Each half of a split tube furnace carries its ceramic fibre in one of these, with air all round. The lid's hangs face down. In mm: x along the tube from mid-length, y sideways from its axis, depth from the parting.

- Fibre: 310 × 192, 90 deep, about 2.5 kg (estimate), with a 54 bore for the tube. Down to 4.5 deep it is only 180 wide, which leaves a shoulder along each side; its edges at the floor are chamfered 1.
- Housing ledges: 5.5 deep, from y = ±103 outward; M4 threads at x = 0, ±101.5, y = ±110. Cover strips lie 4.5 deep, on the fibre's shoulders, and carry the lid's fibre.
- Floor: 10 thermocouple stem at centre, M3 studs at y = ±14. Terminal bar: M4 studs at (-121, ±18), ceramic bushes 18 × 11 at (-124.5, ±38.3). Cable clips: M4 studs at (-74, 0), (10, -65), and (-44, 76) in the base or (-44, -76) in the lid.
- Side at negative y, base only: M3 studs at x = -125, 56 and 80 deep; x = -119 and -131, 39 deep.
- Floor up to 400 °C (estimate).
- 600 a year.

Paint would burn off a floor at 400 °C, so I use bare 304 stainless. The tray is one 1 mm sheet, laser cut and folded, with its corners left open.

The side walls are 83.5 mm high. The ends are only 35 mm, so their edges stay 29 mm below the tube's bore in the fibre, away from the hottest part.

Six tabs, 16 mm wide, fold outward on to the ledges. With 25 N of fibre and 10 N of tray each takes about 5.8 N, 6.5 mm from the ledge's edge. That is 38 N·mm on a 16 × 1 mm section, or about 14 MPa. In the lid the tabs hang from their screws instead, 13.5 mm from the wall, but there the cover strips carry the fibre. The tray alone puts 1.7 N on each tab, or under 9 MPa. The tabs' holes are 5 mm for M4, since folded tabs stray a little.

The 12 mm centre hole clears the thermocouple's stem by 1 mm, and two 19 × 12 mm openings clear the ceramic bushes by 0.5 mm. The small holes take pressed-in studs, so every nut can go on from outside with the fibre in place. One tray serves both halves, so the lid's has the thermostat's holes too, and each has one cable clip hole to spare.

CAD program (CadQuery, mm):

```python
"""Tray."""

import math
import cadquery as cq


def polar(radius, angle):
    return radius * math.cos(math.radians(angle)), radius * math.sin(math.radians(angle))


SIDES = (-1, 1)
STUD_HOLE = {3: 3, 4: 4}  # for clinch studs
LOOSE_HOLE = 5  # for M4 and ST4.2, where folded or fired pieces stray
SHEET, THIN = 1.5, 1
BLOCK_L = 250
END_T = 30
BLOCK_W, BLOCK_H, BACKING_T = 192, 80, 10  # wider than its face: the vent strips bear on the shoulders
FIBRE_L = BLOCK_L + 2 * END_T
ROW_ANGLES = (-57, -30, 30, 57)
ROW_R = 51
COIL_WIRE, COIL_D, COIL_PITCH, COIL_TURNS = 1.2, 11.2, 2.5, 88  # eight in series: 24.8 m, 32.2 ohm, 1500 W cold and 1450 W hot at 220 V
COIL_L, COIL_BORE = COIL_PITCH * COIL_TURNS, COIL_D - COIL_WIRE
ROD_D = 2
ROD_OFF = (COIL_BORE - ROD_D) / 2
ROD_X = BLOCK_L / 2 + 3
LEAD_SKEW = 1.5  # each lead veers off its coil's line, to pass the alumina rod
LEAD_Y = polar(ROW_R, ROW_ANGLES[-1] - 90)[0] - ROD_OFF - polar(ROD_X - COIL_L / 2, LEAD_SKEW)[1]
TRAY_Z = BLOCK_H + BACKING_T + THIN  # outside of the tray's floor
TRAY_END_H = 35
STRIP_Y = 110
STRIP_Z = 3.5
STRIP_SCREW_X, SHOULDER_Z = (-101.5, 0, 101.5), STRIP_Z + THIN
TAB_W, TAB_END = 16, 116
BAR_STUD_Y = 18
BUSH_HOLE = 12
LEAD_OFF = 7
PROBE_STUD_Y = 14
THERMOSTAT_X, THERMOSTAT_Z = -125, 68  # the fan's thermostat, at a corner of the tray that stays under 120 C
THERMOSTAT_PITCH = 24
HOOD_H = 38
HOOD_TAIL = 16
HOOD_PITCH = 12
CLIP_OFF = 10
HANGER_HOLES = [(x, s * STRIP_Y) for x in STRIP_SCREW_X for s in SIDES]
BAR_X = LEAD_OFF - ROD_X
BAR_BUSHES = [(BAR_X - LEAD_OFF / 2, s * LEAD_Y) for s in SIDES]
BAR_HOLES = [(BAR_X, s * BAR_STUD_Y) for s in SIDES]
PROBE_HEAD_HOLES = [(0, s * PROBE_STUD_Y) for s in SIDES]
THERMOSTAT_HOLES = [(0, s * THERMOSTAT_PITCH / 2) for s in SIDES]
HOOD_HOLES = [(s * HOOD_PITCH / 2, (HOOD_H - HOOD_PITCH) / 2 + HOOD_TAIL) for s in SIDES]
CLIP_STUDS = [(-74, 0), (CLIP_OFF, -65)]  # for the power wire and the thermocouple's cable
REAR_CLIP_STUDS = [(-44, -s * 76) for s in SIDES]  # for the power wires from the conduit, in the base and in the lid


def channel(plane, w, h, t, length):
    """A sheet folded up at both sides, standing on z = 0."""
    x = w / 2
    return (
        cq.Workplane(plane)
        .moveTo(-x, h)
        .lineTo(-x, 2 * t)
        .tangentArcPoint((-x + 2 * t, 0), relative=False)
        .lineTo(x - 2 * t, 0)
        .tangentArcPoint((x, 2 * t), relative=False)
        .lineTo(x, h)
        .lineTo(x - t, h)
        .lineTo(x - t, 2 * t)
        .tangentArcPoint((x - 2 * t, t), relative=False)
        .lineTo(-x + 2 * t, t)
        .tangentArcPoint((-x + t, 2 * t), relative=False)
        .lineTo(-x + t, h)
        .close()
        .extrude(length / 2, both=True)
    )


def pan(w, d, t, ends, walls):
    """A tray on z = 0 with flanges of these heights."""
    return channel("XZ", w, ends, t, d - 4 * t).union(channel("YZ", d, walls, t, w - 4 * t))


def holes(workplane, places, d, reach=2 * SHEET):
    """Holes square to the workplane, as far as reach to both sides."""
    return workplane.pushPoints(places).circle(d / 2).extrude(reach, both=True)


wall_h = TRAY_Z - SHOULDER_Z - 3 * THIN
part = pan(FIBRE_L + 2 * THIN, BLOCK_W + 2 * THIN, THIN, TRAY_END_H, wall_h).translate((0, 0, -TRAY_Z))

wall_y = BLOCK_W / 2
tab = (
    cq.Workplane("YZ")
    .moveTo(wall_y, wall_h - TRAY_Z)
    .lineTo(wall_y, -SHOULDER_Z - 2 * THIN)
    .tangentArcPoint((wall_y + 2 * THIN, -SHOULDER_Z), relative=False)
    .lineTo(TAB_END, -SHOULDER_Z)
    .lineTo(TAB_END, -SHOULDER_Z - THIN)
    .lineTo(wall_y + 2 * THIN, -SHOULDER_Z - THIN)
    .tangentArcPoint((wall_y + THIN, -SHOULDER_Z - 2 * THIN), relative=False)
    .lineTo(wall_y + THIN, wall_h - TRAY_Z)
    .close()
    .extrude(TAB_W / 2, both=True)
)
for x in STRIP_SCREW_X:
    part = part.union(tab.translate((x, 0, 0)))
    part = part.union(tab.mirror("XZ").translate((x, 0, 0)))

strips = cq.Workplane("XY", origin=(0, 0, -STRIP_Z))
floor = cq.Workplane("XY", origin=(0, 0, -TRAY_Z))
thermostat = cq.Workplane("XZ", origin=(THERMOSTAT_X, -BLOCK_W / 2 - THIN, -THERMOSTAT_Z))

part = part.cut(holes(strips, HANGER_HOLES, LOOSE_HOLE))
part = part.cut(holes(floor, [(0, 0)], BUSH_HOLE))
# Round each lead and the screw of its clamp
part = part.cut(floor.pushPoints(BAR_BUSHES).slot2D(LEAD_OFF + BUSH_HOLE, BUSH_HOLE).extrude(2 * SHEET, both=True))
part = part.cut(holes(floor, BAR_HOLES + CLIP_STUDS + REAR_CLIP_STUDS, STUD_HOLE[4]))
part = part.cut(holes(floor, PROBE_HEAD_HOLES, STUD_HOLE[3]))
part = part.cut(holes(thermostat, THERMOSTAT_HOLES + HOOD_HOLES, STUD_HOLE[3]))

result = part
```
